Closing the rear of an air gripper's cylinder, this cap supports the return spring and keeps breathing air to its proper port; there is no pressure behind the piston. Distances run forward from the front face of the retaining ring that holds the cap: the housing's bore is 21 mm as far as 3.6 mm, then narrows through a 30° cone to 20 mm, an air drilling opens at 4.25 mm, and the piston comes as near as 4.9 mm. The spring, 9 mm outside, pushes with 14 to 19 N and must stand at 2.2 mm, centred on the axis, and an 18 × 1.5 mm O-ring seals the 21 mm bore; expect -10 to 60 °C, grease, and 20,000 caps a year.

With only 19 N to carry, metal would be wasted here, so the cap is moulded in acetal, which keeps its size in grease and moisture. Two slides form the O-ring groove, as it lies across the direction of opening.

It is a shallow cup, 20.9 mm across and 4.2 mm long, which just stays clear of the air drilling. The floor is 2.2 mm thick and puts the spring where it is wanted. A rib 1.5 mm high, 9.5 mm inside, keeps the spring centred. Hollowing the cup to 15.6 mm avoids a thick lump that would sink as it cools.

The groove is 2 mm wide with an 18.7 mm floor. That leaves 1.15 mm for a 1.5 mm cord, a squeeze of about 23 per cent. The nose tapers to 19.9 mm at 30°, matching the housing's cone, so the cap finds its bore. Inner walls have 1° of draft.

The model, in FreeCAD:

```python
"""Rear cap. A shallow cup, open toward the piston at z = 0."""

from math import radians, tan
import FreeCAD as App
import Part
from FreeCAD import Vector

EDGE = 0.3  # radius in the corners of the O-ring groove's floor
SEAL_LEAD = 30  # angle of the cones that seals pass
ANODISE_UM = 25  # on body and piston, which are drawn bare
GROWTH = ANODISE_UM / 1000  # of a diameter, as half of the coat builds up on each side
BORE_SIZE = 20
RECESS_SIZE = 21
RECESS_D = RECESS_SIZE + GROWTH
DRAFT = 1
CAP_GLAND_D = 18.7
GLAND_W = 2  # for 1.5 cord
POCKET_D = 9.5
CAP_D, CAP_L, CAP_FLOOR, CAP_HOLLOW_D, CAP_NOSE_D = RECESS_SIZE - 0.1, 4.2, 2.2, 15.6, BORE_SIZE - 0.1
CAP_RIB_T, CAP_RIB_H, CAP_R = 1.2, 1.5, 0.6  # the spring's seat
CAP_LAND = (CAP_L - GLAND_W) / 2


def make_ring(outside, bore, length, base):
    ring = Part.makeCylinder(outside / 2, length, base)
    return ring.cut(Part.makeCylinder(bore / 2, length, base))


def circles(shape):
    return [e for e in shape.Edges if isinstance(e.Curve, Part.Circle)]


depth = CAP_L - CAP_FLOOR
nose = (CAP_D - CAP_NOSE_D) / 2 / tan(radians(SEAL_LEAD))
cap = Part.makeCone(CAP_NOSE_D / 2, CAP_D / 2, nose)
cap = cap.fuse(Part.makeCylinder(CAP_D / 2, CAP_L - nose, Vector(0, 0, nose)))
cap = cap.cut(Part.makeCone(CAP_HOLLOW_D / 2, CAP_HOLLOW_D / 2 - depth * tan(radians(DRAFT)), depth))

# rib round the spring's end
inner, outer, lean = POCKET_D / 2, POCKET_D / 2 + CAP_RIB_T, CAP_RIB_H * tan(radians(DRAFT))
rib_end = Vector(0, 0, depth - CAP_RIB_H)
rib = Part.makeCone(outer - lean, outer, CAP_RIB_H, rib_end)
rib = rib.cut(Part.makeCone(inner + lean, inner, CAP_RIB_H, rib_end))
cap = cap.fuse(rib).removeSplitter()
floor_edges = [
    e for e in circles(cap)
    if abs(e.Curve.Center.z - depth) < 1e-4 and e.Curve.Radius > (inner + outer) / 2
]
cap = cap.makeFillet(CAP_R, floor_edges)

# gland
cap = cap.cut(make_ring(RECESS_D, CAP_GLAND_D, GLAND_W, Vector(0, 0, CAP_LAND)))
gland_edges = [e for e in circles(cap) if abs(e.Curve.Radius - CAP_GLAND_D / 2) < 1e-4]
cap = cap.makeFillet(EDGE, gland_edges)

result = cap
Part.show(result)
```
